In a robot's forearm a ball nut lifts the tool, and one moving piece has to tie nut, rail blocks and tool legs together. Measured from the lift screw's axis and the legs' mid-height: two rail blocks, 32 mm wide, present their faces 36 mm behind, centred at ±33 mm, each with four M3 threads on a 25 mm square whose middle is 12.5 mm up. The nut's flange (Ø48, four M5 on Ø38) rests 20 mm up, and its Ø28 body hangs 32 mm below that. Two legs, 10 × 40 mm, end 34 mm ahead at ±35.5 mm, each with M5 screws 20 mm apart and a 4 mm pin between. The hood leaves 102 mm of width and 36.5 mm ahead. A jam puts 370 N on the tool, 53 mm ahead of the screw; 200 are made yearly.

The jam load makes 370 × 53 = 19.6 N m, which must reach the rails without joints that could slip. So the carriage is one piece, milled from 6061-T6.

A back plate of 98 × 50 × 9 mm spans both blocks to their outer sides. From it a bridge runs forward 61 mm. Its two cheeks are 10 × 40 mm, like the legs that they meet, and see about 4 MPa. Between them a 14 mm shelf takes the nut's flange on top and its M5 threads. The nut's body hangs in the opening below, 61 mm wide with R8.5 corners.

The bore is 28.5 mm for a 28 mm nut, so the nut can settle to the screw before it is tightened. The M3 holes lie above the bridge, beside it or inside its opening, where a key reaches them from the front as long as the nut is out. Its flange then covers the two upper holes at ±20.5 mm, so the carriage is screwed to the blocks before the nut goes in. Each front end has two M5 threads and a reamed pin hole.

CAD program (build123d, mm):

```python
"""Carriage. A back plate on the two blocks, and a bridge that takes the nut and ends in the seats of the legs; origin on the screw's axis."""

import math
from build123d import *

PITCH = {3: 0.5, 4: 0.7, 5: 0.8, 6: 1, 36: 2}
CLEAR = {3: 3.4, 4: 4.5, 5: 5.5, 6: 6.6}
LEAD_IN = 0.5  # chamfer of pilots and seats
DOWEL_D = 4
SLIP = 0.03
SCREW_X = 212
NUT_D = 28
NUT_PCD = 38
NUT_ROOM_D = NUT_D + 0.5  # the nut is set to the screw before its screws are tightened
LEG_Y, LEG_W, LEG_H, LEG_L, LEG_SCREW_PITCH = 35.5, 10, 40, 11, 20
PLATE_FACE = 265
PLATE_T = 8
LEG_SCREWS = [(i * LEG_Y, j * LEG_SCREW_PITCH / 2) for i in (-1, 1) for j in (-1, 1)]
LEG_DOWELS = [(i * LEG_Y, 0) for i in (-1, 1)]
UPRIGHT_X = 150
UPRIGHT_T = 10
RAIL_Y = 33
BLOCK_TOP = 16
BLOCK_PITCH = 25
BLOCK_RISE = 12.5
RAIL_X = UPRIGHT_X + UPRIGHT_T
BLOCK_SCREWS = [(side * RAIL_Y + i * BLOCK_PITCH / 2, BLOCK_RISE + j * BLOCK_PITCH / 2) for side in (-1, 1) for i in (-1, 1) for j in (-1, 1)]
CARRIAGE_W, CARRIAGE_T, CARRIAGE_TOP, SHELF_T, SHELF_R = 98, 9, 30, 14, 8.5
CARRIAGE_BACK = RAIL_X + BLOCK_TOP - SCREW_X
CARRIAGE_FRONT = PLATE_FACE - PLATE_T - LEG_L - SCREW_X


def turned(*outline):
    """A solid of revolution about z, from its (radius, z) outline."""
    with BuildPart() as solid:
        with BuildSketch(Plane.XZ):
            with BuildLine():
                Polyline(*outline, close=True)
            make_face()
        revolve(axis=Axis.Z)
    return solid.part


class Bore(BasePartObject):
    """A flat-bottomed or through bore that goes down from where it is placed, with a lead-in if it is a seat."""

    def __init__(self, d, depth, lead=0):
        mouth = [(d / 2 + lead, 0), (d / 2, -lead)] if lead else [(d / 2, 0)]
        super().__init__(turned((0, 0), *mouth, (d / 2, -depth), (0, -depth)), mode=Mode.SUBTRACT)


def drill_depth(d, thread):
    """Full-diameter depth of the tap drill under a blind thread."""
    return thread + 2 * PITCH[d]


class TappedHole(BasePartObject):
    """A blind metric thread, with the tap drill's run-out and point below it."""

    def __init__(self, d, thread):
        core, depth = (d - PITCH[d]) / 2, drill_depth(d, thread)
        super().__init__(turned((0, 0), (d / 2, 0), (d / 2, -thread), (core, -thread), (core, -depth), (0, -depth - 0.36 * core)), mode=Mode.SUBTRACT)


class DowelHole(BasePartObject):
    """A blind reamed hole, with the drill's run-out and point below it."""

    def __init__(self, d, depth):
        r, core = d / 2, round(d) / 2 - 0.1
        super().__init__(turned((0, 0), (r + 0.3, 0), (r, -0.3), (r, -depth), (core, -depth), (core, -depth - 0.6), (0, -depth - 0.6 - 0.36 * core)), mode=Mode.SUBTRACT)


FRONT = (1, 0, 0)


def facing(point, way):
    """A place on a face whose outward normal is way."""
    return Plane(point, z_dir=way).location


def on_end(points, x, way, rise=0):
    """Places on a face across x, from (y, z)."""
    return [facing((x, y, z + rise), way) for y, z in points]


def ring(pcd, count, start=0, x=0):
    """Points of a bolt circle."""
    return [(x + pcd / 2 * math.cos(a), pcd / 2 * math.sin(a)) for a in (math.radians(start + 360 * k / count) for k in range(count))]


NUT_HOLES = ring(NUT_PCD, 4, 45)
LEG_THREAD = 13
LEG_DOWEL_DEPTH = 5


def carriage_plate():
    with BuildSketch() as plate:
        with Locations((0, -LEG_H / 2)):
            Rectangle(CARRIAGE_W, CARRIAGE_TOP + LEG_H / 2, align=(Align.CENTER, Align.MIN))
    return plate.sketch


def carriage_bridge():
    with BuildSketch() as bridge:
        Rectangle(2 * LEG_Y + LEG_W, LEG_H)
        with Locations((0, LEG_H / 2 - SHELF_T)):
            RectangleRounded(2 * LEG_Y - LEG_W, 2 * LEG_H, SHELF_R, align=(Align.CENTER, Align.MAX), mode=Mode.SUBTRACT)
    return bridge.sketch


face = CARRIAGE_BACK + CARRIAGE_T
with BuildPart() as carriage:
    with BuildSketch(Plane.YZ.offset(CARRIAGE_BACK)):
        add(carriage_plate())
    extrude(amount=CARRIAGE_T)
    with BuildSketch(Plane.YZ.offset(face)):
        add(carriage_bridge())
    extrude(amount=CARRIAGE_FRONT - face)
    with Locations((0, 0, LEG_H / 2)):
        Bore(NUT_ROOM_D, SHELF_T, LEAD_IN)
        with Locations(NUT_HOLES):
            Bore(5, SHELF_T)
    with Locations(on_end(BLOCK_SCREWS, face, FRONT)):
        Bore(CLEAR[3], CARRIAGE_T)
    with Locations(on_end(LEG_SCREWS, CARRIAGE_FRONT, FRONT)):
        TappedHole(5, LEG_THREAD)
    with Locations(on_end(LEG_DOWELS, CARRIAGE_FRONT, FRONT)):
        DowelHole(DOWEL_D + SLIP, LEG_DOWEL_DEPTH)

result = carriage.part
```
